We need the fixed half of a wheel hub, ten a year. It holds two 30208 taper roller bearings (40 x 80 x 19.75) and reaches from a leg into a 15 inch rim.

Take z along the axle, with the leg's mounting face at 106. That face has a 96 mm hole, 8 deep, and six 9 mm holes on 124 for M8 screws entering from the leg's side. The outer bearing's cone ends at z -32 and its cup backs at -12.25. The inner cup backs at z 64. A 50 x 80 x 8 shaft seal sits outboard of the outer bearing, and the axle's turning flange begins at z -44. The rim leaves 330 mm across.

The wheel puts 920 N on the axle at z -11, and a skid adds 550 N sideways at 300 mm radius. The load's direction stands still on the cups. Mud and water outside.

Everything here is round and must share one axis, so the carrier is turned from hollow 6061 bar. Only the six M8 threads are drilled and tapped afterwards, in a jig.

The body is 96 mm across with an 8 mm wall over the cups. At the flange it sees 920 × 0.105 + 550 × 0.3 = 262 N m, over 45 cm³, or 6 MPa. So stiffness round the bearings sets the wall, not strength.

Both seats are bored 0.03 under the cups' 80 mm. A light press is enough, because the load stands still on them. A 70 mm bore between the seats leaves a 5 mm shoulder behind each cup.

The outer seat runs on to z -41 and takes the seal in the same bore, with 3 mm left to the turning flange. A 150 mm flange, 12 thick, gives the M8 screws their thread. A 95.9 mm spigot, 6 long, centres the carrier in the leg.

The model, in CadQuery:

```python
"""Hub carrier."""

import cadquery as cq

FIT, LEAD_IN = 0.1, 0.5  # play of a spigot, taken off the shaft; chamfer of the flange and the spigot
ARM_OUT = 106
BEARING_OD, BEARING_WIDTH = 80, 19.75  # from the data sheet of 30208
CUP_SHOULDER = 5
CUP_GRIP = 0.03
CARRIER_D, CARRIER_END, CARRIER_FLANGE, CARRIER_FLANGE_T, CARRIER_SPIGOT, CARRIER_PCD = 96, -41, 150, 12, 6, 124
OUTER_CONE = -32
INNER_CUP = 64


def carrier_outline():
    r, flange, end, c = CARRIER_D / 2, CARRIER_FLANGE / 2, ARM_OUT + CARRIER_SPIGOT, LEAD_IN
    back, spigot = ARM_OUT - CARRIER_FLANGE_T, (CARRIER_D - FIT) / 2
    return [(r - 2, CARRIER_END), (r, CARRIER_END + 2), (r, back - 3), (r + 3, back), (flange - c, back), (flange, back + c), (flange, ARM_OUT - c), (flange - c, ARM_OUT),
            (spigot, ARM_OUT), (spigot, end - c), (spigot - c, end)]


def carrier_bore():
    r, end, shoulder = (BEARING_OD - CUP_GRIP) / 2, ARM_OUT + CARRIER_SPIGOT, OUTER_CONE + BEARING_WIDTH
    return [(r + 1, CARRIER_END), (r, CARRIER_END + 1), (r, shoulder), (r - CUP_SHOULDER, shoulder), (r - CUP_SHOULDER, INNER_CUP), (r, INNER_CUP), (r, end - 1), (r + 1, end)]


carrier = (
    cq.Workplane("XZ")
    .polyline(carrier_outline() + carrier_bore()[::-1])
    .close()
    .revolve(360, (0, 0, 0), (0, 1, 0))
    .copyWorkplane(cq.Workplane("XY", origin=(0, 0, ARM_OUT)))
    .polarArray(CARRIER_PCD / 2, 0, 360, 6)
    .hole(8, CARRIER_FLANGE_T)
)

result = carrier
```
